Two clamps hold a laser tube in its saddles on a swinging arm without bending it. The tube measures 44.2 ± 0.5 mm and lies in a 90° vee; the saddle is 64 mm wide and 10 mm thick, and ends level with the axis of a nominal tube, where it has M4 threads 27 mm to each side. A rubber pad of 12 × 6 mm, 5 mm high and 70 Shore A, goes between clamp and tube and should be squeezed by 1.1 mm on a nominal one. Weight pulls the tube sideways out of the vee with up to 10 N at one clamp. Four a year.

Screw torque must not decide how hard the tube is held. The clamp therefore closes solidly on the saddle, and only the pad touches the tube. With an effective modulus of about 5 MPa it presses with 5 × 12 × 6 × 1.1 / 5 = 80 N, well over the 10 N of side load.

The bore is 0.8 mm clear all round. The largest tube rises 0.6 mm at its crown in the vee, so 0.2 mm remains. The pad's flat seat lies 26 mm from the axis and leaves 4 mm of metal in the 30 mm high clamp.

It is milled from 6061-T6, 64 mm wide and 10 mm thick like its saddle. That thickness just holds the 8 mm counterbores for the M4 heads, 4.4 mm deep, with 1 mm of wall on each side.

CAD program (OpenSCAD, mm):

```openscad
// Laser clamp.

$fn = 96;

CLEARANCE = 4.5;  // M4
COUNTERBORE = 8;  // M4
BLOCK_SINK = 4.4;
ARM_W = 64;
BEAM_HEIGHT = 30;
LASER_D = 44.2;
LASER_CLAMP_T = 10;
CLAMP_SCREW = 27;
CUSHION = [12, 6, 5];
SQUEEZE = 1.1;
CUSHION_ROOM = 20;
CUSHION_ROOM_R = 3.5;
LASER_PLAY = 0.8;  // the laser's clamps take a tube 0.5 over or under size
eps = 0.01;

// A screw's clearance hole down from z = 0, counterbored by sunk.
module cleared(depth, sunk) {
    translate([0, 0, -depth - eps])
        cylinder(d = CLEARANCE, h = depth + 2 * eps);
    translate([0, 0, -sunk])
        cylinder(d = COUNTERBORE, h = sunk + eps);
}

function cushion_seat(d) = d / 2 + CUSHION[2] - SQUEEZE;

module rounded_rectangle(w, h, r) {
    offset(r = r)
        square([w - 2 * r, h - 2 * r], center = true);
}

// Clear of the barrel all round, with a flat in the crown for the pad.
module clamp_section(d, play) {
    difference() {
        translate([-ARM_W / 2, 0])
            square([ARM_W, BEAM_HEIGHT]);
        circle(r = d / 2 + play, $fn = 192);
        rounded_rectangle(CUSHION_ROOM, 2 * cushion_seat(d), CUSHION_ROOM_R);
    }
}

difference() {
    linear_extrude(height = LASER_CLAMP_T, center = true)
        clamp_section(LASER_D, LASER_PLAY);
    for (x = [-CLAMP_SCREW, CLAMP_SCREW])
        translate([x, BEAM_HEIGHT, 0])
            rotate([-90, 0, 0])
                cleared(BEAM_HEIGHT, BLOCK_SINK);
}
```
